An M4 button-head screw, 20 mm long with a 7.6 mm head, clamps a light aluminium leg arm to a hub lug on a rescue drone. The arm is only 8 mm thick at the joint and has a 4.1 mm hole. Something must spread the head's pressure over the arm's face. Measured from the screw's axis, that face reaches 12 mm to its rounded end and 12.5 mm up and down. The screw may be tightened to about 2 kN, and it needs at least 6 mm of thread in the lug. Landings shake the joint, and sea spray reaches it. The shop makes 600 a year.

Under the bare screw head, 2 kN would press on about 32 mm² of the arm, some 62 MPa. A disc of 22 mm stays 1 mm inside the arm's end. Its whole face has about 300 mm², but not all of that presses: through 5 mm of metal the load widens at about 30°, from the head's radius of 3.8 mm to 6.7 mm. Less the holes, that is about 105 mm², or some 19 MPa, under a third of the bare head's pressure.

I make it 5 mm thick. With the arm's 8 mm that uses 13 of the screw's 20 mm and leaves 7 for the lug. A round part at 600 a year is quick to turn from 6061 bar; it is then drilled in a jig and anodised against the spray.

The centre hole is 4.5 mm. Four more of the same size, on a radius of 7.3 mm, pierce the disc. They begin 5 mm from the axis, so the screw's head, 3.8 mm in radius, still sits wholly on solid metal. The outer edge is chamfered 0.8 mm.

The model, in build123d:

```python
"""Arm disc. The pierced disc that clamps a truss arm to its lug."""

import math
from build123d import *

def polar(r, degrees):
    return r * math.cos(math.radians(degrees)), r * math.sin(math.radians(degrees))


CLEAR = {2.2: 2.4, 2.5: 2.7, 3: 3.4, 4: 4.5, 5: 5.5}
WHEEL_D = 22
WHEEL_T = 5
WHEEL_HOLES = [polar(7.3, 45 + 90 * k) for k in range(4)]


def outline(points, radius=0):
    """A polygon as a sketch, its corners rounded by one radius or by a list of them."""
    area = sum(a[0] * b[1] - a[1] * b[0] for a, b in zip(points, points[1:] + points[:1]))
    radii = radius if isinstance(radius, (list, tuple)) else [radius] * len(points)
    with BuildSketch(mode=Mode.PRIVATE) as sketch:
        Polygon(*(points if area > 0 else points[::-1]), align=None)
        for point, r in zip(points, radii):
            if r:
                fillet(sketch.vertices().sort_by_distance((*point, 0))[0], r)
    return sketch.sketch


def turned(profile, radius=0, mode=Mode.ADD):
    """Revolves a profile of (r, z) points about z."""
    revolve(Plane.XZ * outline(profile, radius), Axis.Z, mode=mode)


WHEEL_PROFILE = [(CLEAR[4] / 2, 0), (WHEEL_D / 2, 0), (WHEEL_D / 2, WHEEL_T - 0.8), (WHEEL_D / 2 - 0.8, WHEEL_T),
                 (CLEAR[4] / 2, WHEEL_T)]

with BuildPart() as disc:
    turned(WHEEL_PROFILE)
    with Locations(*WHEEL_HOLES):
        Hole(CLEAR[4] / 2)

result = disc.part
```
